A quadcopter arm 8 mm thick stands on edge and is split on its mid-plane. Design the right half; the left will be matched to it. X runs outward from the rotor axis, Y up from the lower centre plate.

**Root:** centre plates 1.52 (lower) and 1.6 mm thick, drawn together on 24 mm posts, with slots of 16.04 x 8.04 mm at X = -154.
**Tip:** two motor plates on 24 mm posts, the lower one's face at Y = 28, with pockets of 3.04 x 8.04 mm, 1.8 deep, at X = ±11.5.
**Motor:** 5.5 mm screw heads on 7 mm washers hang under the upper motor plate, 8 to 11.3 mm from the axis at 45° to the arm. The shaft end, 7 mm across, reaches 1 mm below that plate's underside.

Thrust is 10 N upward. A whole arm may weigh 40 g. 8,000 right halves a year.

Solid, the arm would weigh about 57 g in phenolic laminate. Three pockets, 2.6 mm deep in the inner face, bring it to about 33 g; bonded to the other half they form a closed box, which resists twist. The skin is 1.4 mm and the rims 2.5 mm. Bending stays near 3 MPa.

The layer is 4 mm thick and 24.1 mm deep, 0.1 more than the posts, so that the plates grip it. Tabs fit the slots and pockets, with small notches beside them so that the plates seat. Two arcs over 40 mm make the 28 mm step without a sharp corner.

At the tip the outer face is recessed by 2 mm, because the screws' washers come within 2.2 mm of the mid-plane. A 1.5 mm notch clears the shaft. Two M3 cross screws, with heads sunk 2.5 mm, sit in solid material between the pockets. Pockets and sinks lie on opposite faces, so it is routed from both sides.

The part in FreeCAD (millimetres):

```python
"""Right arm layer."""

import math

import FreeCAD as App
import Part
from FreeCAD import Vector

M3_CLEAR = 3.2
CORNER_R = 1.3  # least inside radius of outlines and windows
SHORT_POST_L = 24
NIP = 0.05  # at each end
LAYER_T = 4
ARM_T = 2 * LAYER_T
ARM_DEPTH, ARM_RISE = SHORT_POST_L + 2 * NIP, 28
ARM_ROOT, ARM_TIP = -168, 13
STEP_START, STEP_RUN = -133, 40  # of the upper edge; the lower edge steps one depth further out
STEP_R = (STEP_RUN**2 + ARM_RISE**2) / (4 * ARM_RISE)
ROOT_TAB_AT, ROOT_TAB_L = -154, 16
TIP_TAB_L, TIP_TAB_H, TAB_LEAD = 3, 1.7, 0.3  # one on each side of the rotor axis
TIP_TAB_AT = ARM_TIP - TIP_TAB_L / 2
SHAFT_NOTCH = 1.5  # under the upper motor plate's opening; with that plate's thickness of 2.5 it gives 4 of room for the motor's shaft end and clip
HEAD_ROOM, HEAD_ROOM_DEPTH, HEAD_ROOM_R = (19, 9), 2, 2.5  # in each side, for the motor's M3 screws (ISO 4762 or 7380, on washers) to run in and out
CROSS_SCREWS = [(-144, ARM_DEPTH / 2), (-55, ARM_RISE + ARM_DEPTH / 2)]
CROSS_SINK = 2.5
CROSS_HEAD_D = 6
CORE_W, CORE_DEPTH, CORE_R, CORE_CLEAR, CORE_RIM = 19, 2.6, 6, 5, 3  # pockets in the inner faces; their distance from a screw and from an end
PLATE_T = 1.6
SHAFT_OPENING = 8


def band_face(lower, upper):
    """Face between two edges, each a list from left to right of points (p,) and arcs (start, middle, end), joined by lines."""
    parts = lower + [part[::-1] for part in reversed(upper)]
    edges = []
    for part, following in zip(parts, parts[1:] + parts[:1]):
        if len(part) == 3:
            edges.append(Part.Arc(*part).toShape())
        if part[-1].distanceToPoint(following[0]) > 1e-6:
            edges.append(Part.LineSegment(part[-1], following[0]).toShape())
    return Part.Face(Part.Wire(edges))


def step(x, y, way, inset=0):
    """The two arcs of a stepped edge, set in by inset; way is 1 for the lower edge and -1 for the upper."""
    foot, head = Vector(x, y + way * inset), Vector(x + STEP_RUN, y + ARM_RISE + way * inset)
    low, high = Vector(x, y + STEP_R), Vector(x + STEP_RUN, y + ARM_RISE - STEP_R)
    along = (high - low).normalize()
    low_r, high_r = STEP_R - way * inset, STEP_R + way * inset
    turn = low + along * low_r
    low_middle = low + (along + Vector(0, -1, 0)).normalize() * low_r
    high_middle = high + (Vector(0, 1, 0) - along).normalize() * high_r
    return [(foot, low_middle, turn), (turn, high_middle, head)]


def tab(x, y, out, length, height):
    """A tab on an edge at y, with a notch beside it that lets the plate seat; out is 1 for upwards and -1 for downwards."""
    left, right = x - length / 2, x + length / 2
    shoulder, top = y + out * (height - TAB_LEAD), y + out * height
    notch = y - out * CORNER_R
    parts = [
        (Vector(left - 2 * CORNER_R, y), Vector(left - CORNER_R, notch), Vector(left, y)),
        (Vector(left, shoulder),),
        (Vector(left + TAB_LEAD, top),),
        (Vector(right - TAB_LEAD, top),),
        (Vector(right, shoulder),),
    ]
    if right + CORNER_R < ARM_TIP:
        parts.append((Vector(right, y), Vector(right + CORNER_R, notch), Vector(right + 2 * CORNER_R, y)))
    return parts


def rounded_box(x, y, length, width, radius, z, height):
    """Box centred on x and y, standing on z, with rounded upright edges."""
    box = Part.makeBox(length, width, height, Vector(x - length / 2, y - width / 2, z))
    return box.makeFillet(radius, [e for e in box.Edges if e.BoundBox.ZLength > height / 2])


def arm_outline():
    """The stepped side with tabs above and below, one at the root and two at the tip; a notch beside each tab lets the plate seat."""
    edges = []
    for x, y, way in ((STEP_START + ARM_DEPTH, 0, 1), (STEP_START, ARM_DEPTH, -1)):
        edges.append(
            [(Vector(ARM_ROOT, y),)]
            + tab(ROOT_TAB_AT, y, -way, ROOT_TAB_L, PLATE_T)
            + step(x, y, way)
            + tab(-TIP_TAB_AT, y + ARM_RISE, -way, TIP_TAB_L, TIP_TAB_H)
            + tab(TIP_TAB_AT, y + ARM_RISE, -way, TIP_TAB_L, TIP_TAB_H)
        )
    return band_face(*edges)


def arm_core():
    """The three pockets in a layer's inner face; bonded, the layers close them to a box that is stiff in twist."""
    (inner, low), (outer, high) = CROSS_SCREWS
    left, right = inner + CORE_CLEAR, outer - CORE_CLEAR
    inset = (ARM_DEPTH - CORE_W) / 2
    bend = CORE_R * (1 - math.sqrt(0.5))
    edges = []
    for x, y, way in ((STEP_START + ARM_DEPTH, 0, 1), (STEP_START, ARM_DEPTH, -1)):
        start, end = y + way * inset, y + ARM_RISE + way * inset
        edges.append(
            [(Vector(left, start + way * CORE_R), Vector(left + bend, start + way * bend), Vector(left + CORE_R, start))]
            + step(x, y, way, inset)
            + [(Vector(right - CORE_R, end), Vector(right - bend, end + way * bend), Vector(right, end + way * CORE_R))]
        )
    pockets = [band_face(*edges).extrude(Vector(0, 0, CORE_DEPTH))]
    for left, right, level in ((ARM_ROOT + CORE_RIM, inner - CORE_CLEAR, low), (outer + CORE_CLEAR, -HEAD_ROOM[0] / 2 - CORE_RIM, high)):
        pockets.append(rounded_box((left + right) / 2, level, right - left, CORE_W, CORE_R, 0, CORE_DEPTH))
    return pockets


layer = arm_outline().extrude(Vector(0, 0, LAYER_T))
layer = layer.cut(rounded_box(0, ARM_RISE + ARM_DEPTH, SHAFT_OPENING, 2 * SHAFT_NOTCH, CORNER_R, -1, LAYER_T + 2))
for pocket in arm_core():
    layer = layer.cut(pocket)
for x, y in CROSS_SCREWS:
    layer = layer.cut(Part.makeCylinder(CROSS_HEAD_D / 2, CROSS_SINK, Vector(x, y, LAYER_T - CROSS_SINK)))
layer = layer.cut(
    rounded_box(0, ARM_RISE + ARM_DEPTH, HEAD_ROOM[0], 2 * HEAD_ROOM[1], HEAD_ROOM_R, LAYER_T - HEAD_ROOM_DEPTH, HEAD_ROOM_DEPTH)
)
for x, y in CROSS_SCREWS:
    layer = layer.cut(Part.makeCylinder(M3_CLEAR / 2, ARM_T, Vector(x, y, -ARM_T / 2)))

result = layer
Part.show(result)
```
